A sweeping brush hangs from the end of an arm at the bow of a sea-going craft. The arm's root meets a leaning strut end to side, and one flat joint on their common outer face must carry everything.

- Arm and strut: 20 × 20 mm slotted aluminium, slots for M5 nuts, outer faces flush.
- Origin at the centre of the arm's root end. The arm runs forward, drooping 5°.
- The strut leans forward 32° from upright. Its centre line passes 21 mm aft of the origin at the origin's height, and it continues above and below.
- The brush is 414 mm along the arm, reaches 200 mm below the arm's centre line, and may be pushed with 100 N from any side.
- The same piece should fit port and starboard.
- Salt spray; two a year.

The sideways push is the hard case, because it bends a flat plate across its thickness. At the arm's inner screw, 14 mm from the root, the moment is 100 × 400 = 40,000 N mm. In a plate 22 wide and 8 thick, less a 5.5 mm hole, the section modulus is 16.5 × 8² / 6 = 176 mm³. That gives 227 MPa, and 6061-T6 yields at about 276. At 6 mm it would be 404 MPa and fail. Twist from a push low on the brush comes on top: 100 × 200 = 20,000 N mm adds about 77 MPa of shear at that screw. Together they make √(227² + 3 × 77²) = 263 MPa, only 5% below yield.

The strut's upper screw fares worse, because the arm swings about the strut like a gate. The same low push acts 477 mm from the strut's centre line and twists the plate there by 100 × 477 = 47,700 N mm. That is about 183 MPa of shear, which counts as √3 × 183 = 317 MPa: the plate as drawn would yield. It must be 10 mm thick, with screws 2 mm longer, which brings this down to about 212 MPa. A load test is due all the same.

The outline is a bent strap following the strut and then the arm, with a 6 mm radius in the inner corner. Two M5 screws hold each member. A 14 × 8 slot lies between the strut's pair.

It is laser-cut, drilled, tumbled to take off the edges, and painted. Being flat, it fits either side.

CAD program (OpenSCAD, mm):

```openscad
// Arm plate. Aluminium, painted red: it carries the whole arm. To take a push of 100 N on the brush from any side it must be 10 thick, not 8 as drawn.
// The origin is the arm's outer screw hole, 38 mm along the arm from its root end; x points forward, y up, and z through the thickness.

$fn = 96;

M5_HOLE = 5.5;
SLOPE = 32;
DRIVE_X = 226;
DRIVE_Z = 498;
STRUT_U = 196;
ARM_X = 463;
ARM_Z = 474;
ARM_DROOP = 5;
ARM_PLATE_WIDE = 22;
ARM_PLATE_THICK = 8;
ARM_PLATE_WINDOW = [14, 8];
KNEE_FILLET = 6;
eps = 0.01;

// A point in the craft's frame: u runs forward and down, square to the strut, and w runs up along it.
function on_slope(u, w) = [
    DRIVE_X + u * cos(SLOPE) + w * sin(SLOPE),
    DRIVE_Z - u * sin(SLOPE) + w * cos(SLOPE)
];

function on_arm(along) = [
    ARM_X + along * cos(ARM_DROOP),
    ARM_Z - along * sin(ARM_DROOP)
];

ARM_ROOT = [
    [on_arm(38), on_arm(14)],
    [on_slope(STRUT_U, 72), on_slope(STRUT_U, 44)]
];
ARM_KNEE = on_slope(STRUT_U, 96);

origin = ARM_ROOT[0][0];
chain = [for (p = [ARM_ROOT[0][0], ARM_KNEE, ARM_ROOT[1][1]]) p - origin];

// Round-ended straps from point to point.
module straps(chain, wide) {
    for (i = [0 : len(chain) - 2])
        hull()
            for (p = [chain[i], chain[i + 1]])
                translate(p) circle(d = wide);
}

module slot(size) {
    hull()
        for (side = [-1, 1])
            translate([side * (size[0] - size[1]) / 2, 0]) circle(d = size[1]);
}

difference() {
    linear_extrude(ARM_PLATE_THICK)
        offset(r = -KNEE_FILLET) offset(delta = KNEE_FILLET)
            straps(chain, ARM_PLATE_WIDE);

    translate([0, 0, -eps])
        linear_extrude(ARM_PLATE_THICK + 2 * eps) {
            for (member = ARM_ROOT, p = member)
                translate(p - origin) circle(d = M5_HOLE);
            translate((ARM_ROOT[1][0] + ARM_ROOT[1][1]) / 2 - origin)
                rotate(90 - SLOPE) slot(ARM_PLATE_WINDOW);
        }
}
```
